Design the shaft of a belt-driven grinding spindle that runs at 15,500 rpm. Positions are from the housing's front face, forward plus.

Bearing pairs with 30 mm bore and 38 mm inner rings sit at +26 to +52 and -100 to -126. Outside each pair come a slinger and an M25 x 1.5 locknut, together 22 long; both are centred on the journal, by 30.01 bores that reach 8 out from the pair. Then comes a flinger 20 long, with 8 mm of the same thread and a 21 mm bore. The bearings must pass those threads.

The pulley needs a 1:4 taper, 21 at -188 and 27 long, with an M14 x 1.5 thread for its nut from -228 to -243. The belt pulls 200 N at its middle. Quills need a 1:10 socket, 14 at its mouth at +97.5, with an M10 thread beyond, and see 50 N across a wheel 58 ahead of the mouth. A spanner must hold the shaft between rear flinger and pulley.

Felt wicks, 5.5 wide, rub 15.5 from the axis at -49 and -69, and their oil must reach both pairs. The shaft enters from the front through a 38.5 bore.

Journals, socket and wick track all need a hard, true surface, so the shaft is turned from 42CrMo4, stress relieved, ground, nitrided and finish ground. Nitriding hardens with little distortion.

The journals are 30.004 and end at 37 mm shoulders, just under the 38 mm inner rings and small enough to pass the 38.5 bore. Between them a 31 mm track, 30 long, takes both wicks. Cones rise from it to the shoulders, and rotation drives the oil up them to the bearings.

The weakest section under the belt is the rear thread relief, 22.8 across and 69 mm from the pulley's middle. Stress there is 200 x 69 / 1,164 = 12 MPa, so strength is no concern.

The socket's taper is 22 deep and its thread ends 44 deep. The pulley nut's thread starts 13 mm behind the pulley's taper, so the pulley's hub or a spacer must reach back to it. Flats 17 across and 8.5 long start 0.5 mm behind the rear flinger. Shoulders at the journals and flinger seats have 0.6 mm radii.

CAD program (FreeCAD, mm):

```python
"""Shaft."""

import FreeCAD as App
import Part
from FreeCAD import Vector

CLOSE = 0.01
EDGE = 0.4
ROOT = 0.6
RELIEF_W = 3
RELIEF_DEPTH = 1.1
JOURNAL = 30
BEARING_W = 13
JOURNAL_D = JOURNAL + 0.004
RING_LEAD, RING_LEAD_L = 0.7, 1  # lead-ins on the journals
FRONT = 52
REAR = -126
FRONT_IN = FRONT - 2 * BEARING_W
REAR_IN = REAR + 2 * BEARING_W
JOURNAL_END, NUT_END, THREAD_END = 6.5, 22, 30  # outward from the bearing pairs' outer faces, FRONT and REAR
NUT_THREAD = 25
CREST_X = -59
FLINGER_L = 20
GAP = 0.5
SHAFT_FRONT, SHAFT_REAR, END_D = 97.5, -243, 21
PULLEY_X, PULLEY_L, PULLEY_TAPER = -188, 27, 1 / 4  # the maker's pulley taper
TAIL_THREAD, TAIL_L, TAIL_NECK_D, TAIL_NECK_X = 14, 15, 11.6, -218  # M14 x 1.5 for the pulley nut
FLATS, FLATS_L, FLATS_X = 17, 8.5, REAR - NUT_END - FLINGER_L - GAP  # a spanner holds the shaft here, between rear flinger and pulley
SHOULDER_D, SHOULDER_L, TRACK_D, TRACK_L = 37, 3, 31, 30  # the wicks run on a ground track, from which cones rise to both bearing pairs
SOCKET_D, SOCKET_L, SOCKET_TAPER, SOCKET_THREAD, SOCKET_DEPTH = 14, 22, 1 / 10, 10, 44  # the maker's quill socket with M10
SHAFT_STEP = [(END_D - CLOSE, THREAD_END, -ROOT), (NUT_THREAD, THREAD_END, 1)]
SHAFT_RELIEF = [(NUT_THREAD, JOURNAL_END + RELIEF_W), *[(NUT_THREAD - 2 * RELIEF_DEPTH, JOURNAL_END + z) for z in (RELIEF_W, 0)]]
SHAFT_JOURNAL = [(JOURNAL - RING_LEAD, JOURNAL_END), (JOURNAL_D, JOURNAL_END - RING_LEAD_L), (JOURNAL_D, -2 * BEARING_W, -ROOT), (SHOULDER_D, -2 * BEARING_W)]
SHAFT_CONES = [(SHOULDER_D, REAR_IN + SHOULDER_L), (TRACK_D, CREST_X - TRACK_L / 2), (TRACK_D, CREST_X + TRACK_L / 2), (SHOULDER_D, FRONT_IN - SHOULDER_L)]
SHAFT_NOSE = (END_D - CLOSE, SHAFT_FRONT, EDGE)
PULLEY_SEAT = [(END_D - CLOSE - PULLEY_L * PULLEY_TAPER, PULLEY_X - PULLEY_L), (END_D - CLOSE, PULLEY_X)]
TAIL_NECK = [(TAIL_THREAD, SHAFT_REAR + TAIL_L), (TAIL_NECK_D, SHAFT_REAR + TAIL_L + RELIEF_W), (TAIL_NECK_D, TAIL_NECK_X)]
SOCKET = [(SOCKET_D, SHAFT_FRONT), (SOCKET_D - SOCKET_L * SOCKET_TAPER, SHAFT_FRONT - SOCKET_L)]


def half_section(corners):
    """The half section of a turned piece, in the XZ plane."""
    points = [Vector(d / 2, 0, z) for d, z, *_ in corners]
    edges = []
    start = points[-1]
    for corner, before, point, after in zip(corners, points[-1:] + points[:-1], points, points[1:] + points[:1]):
        # a positive size is a chamfer, a negative one a fillet, both on square corners
        size = corner[2] if len(corner) == 3 else 0
        a = point + (before - point).normalize() * abs(size)
        b = point + (after - point).normalize() * abs(size)
        edges.append(Part.LineSegment(start, a).toShape())
        if size > 0:
            edges.append(Part.LineSegment(a, b).toShape())
        elif size < 0:
            centre = a + b - point
            middle = centre + (point - centre).normalize() * abs(size)
            edges.append(Part.Arc(a, middle, b).toShape())
        start = b
    return Part.Face(Part.Wire(edges))


def outward(corners, face, way):
    """A contour that is measured outward from a bearing pair's outer face, along the spindle."""
    return [(d, face + way * z, *size) for d, z, *size in corners]


end = SHAFT_STEP + SHAFT_RELIEF + SHAFT_JOURNAL
tail = [(0, SHAFT_REAR), (TAIL_THREAD, SHAFT_REAR, 1), *TAIL_NECK, *PULLEY_SEAT]
socket = [*SOCKET, (SOCKET_THREAD, SHAFT_FRONT - SOCKET_L), (SOCKET_THREAD, SHAFT_FRONT - SOCKET_DEPTH), (0, SHAFT_FRONT - SOCKET_DEPTH)]
section = half_section(tail + outward(end, REAR, -1) + SHAFT_CONES + outward(end, FRONT, 1)[::-1] + [SHAFT_NOSE] + socket)
shaft = section.revolve(Vector(0, 0, 0), Vector(0, 0, 1), 360)
for x in (-FLATS / 2 - END_D, FLATS / 2):
    shaft = shaft.cut(Part.makeBox(END_D, END_D, FLATS_L, Vector(x, -END_D / 2, FLATS_X - FLATS_L)))

result = shaft
Part.show(result)
```
